People put parcels on the roof of a delivery robot, and its plastic skin is only 3 mm thick. Three of these parts lie across the cabinet under the skin and take the load: 900 a year.

- Datum: the top face of the cabinet's sheet-metal ceiling, on its middle line.
- The roof's underside lies 45.5 above it, and is flat to 240 either side of the middle. Beyond that it curves down.
- The ceiling is carried at its ends, 283 either side of the middle, and by two locker dividers, 20 either side of the middle.
- Load: 50 N from a 5 kg parcel, anywhere on the roof.
- The skin slides on from the front during assembly and must not scrape or be held up off its seat. Four flat antennas, 0.6 thick, are stuck under the roof and pass over the beams on the way.
- Cables up to 5 mm thick cross one of the beams, 40 either side of the middle and about half-way up. All three should be alike.

The height available is generous for the load, so thin sheet is enough. I bend a channel from 1.5 mm aluminium: a web 44.5 high, with 18 mm flanges for the ceiling's rivets below and the roof above.

Its section comes to about 34,000 mm4. With 50 N in the middle of its own 460 mm it bends less than 0.1 mm, so the height is set by the gap and not by strength. The ceiling gives more than the beam: from the beam's end to the ceiling's edge the load crosses 53 mm of bare 1.5 mm sheet. With all 50 N at that end and 70 mm of the sheet's width at work, that is 2,650 N mm, or about 100 MPa. The sheet gives less than 2 mm and springs back, as 5052-H32 yields at about 160 MPa. The beam stops 1 mm under the roof, which leaves 0.4 mm under the antennas as they pass. The skin slides over it freely, and settles on the flange only when something presses on it.

The length is 460. That ends 10 mm before the roof starts to curve down; 25 mm more at each end would hit the curve. Four 3.3 mm rivet holes run along the lower flange. Two 22 mm holes in the web pass the cables with grommets. Every beam has them, so there is one part to make and none to mix up.

CAD program (OpenSCAD, mm):

```openscad
// Roof beam. A channel on the ceiling; the roof lies 1 above it, and bears on it under a hand or a parcel.

$fn = 96;

LINER = 1.52;
BEND_RADIUS = 1.6;
SKIN = 3;
RIVET_D = 3.2;
RIVET_PLAY = 0.1;
ROOF_Z = 1090;
CEILING_Z = 1040;
BEAM_L = 460;
BEAM_FLANGE = 18;
BEAM_HOLE_X = 40;
BEAM_HOLE_D = 22;
BEAM_H = ROOF_Z - SKIN - CEILING_Z - LINER - 1;
BOTH = [-1, 1];

BEAM_RIVET_HOLES = [for (x = [-200, -70, 70, 200]) [x, 10, -LINER]];
BEAM_HOLES = [for (side = BOTH) [side * BEAM_HOLE_X, 0, BEAM_H / 2]];

module rounded(size, r) {
    offset(r = r) offset(delta = -r) square(size);
}

// The section of a bent channel: its web stands on x = 0, and its flanges point along +x.
module bent_section(flange, h, t, r) {
    difference() {
        intersection() {
            square([flange, h]);
            rounded([2 * flange, h], r + t);
        }
        translate([t, t]) rounded([2 * flange, h - 2 * t], r);
    }
}

module rivet_holes(places, d = RIVET_D) {
    for (place = places)
        translate(place) cylinder(d = d + RIVET_PLAY, h = 2 * 7, center = true);
}

module beam() {
    difference() {
        rotate([90, 0, 90])
            linear_extrude(height = BEAM_L, center = true)
                bent_section(BEAM_FLANGE, BEAM_H, LINER, BEND_RADIUS);
        rivet_holes(BEAM_RIVET_HOLES);
        for (place = BEAM_HOLES)
            translate(place) rotate([90, 0, 0])
                cylinder(d = BEAM_HOLE_D, h = 2 * 4, center = true);
    }
}

beam();
```
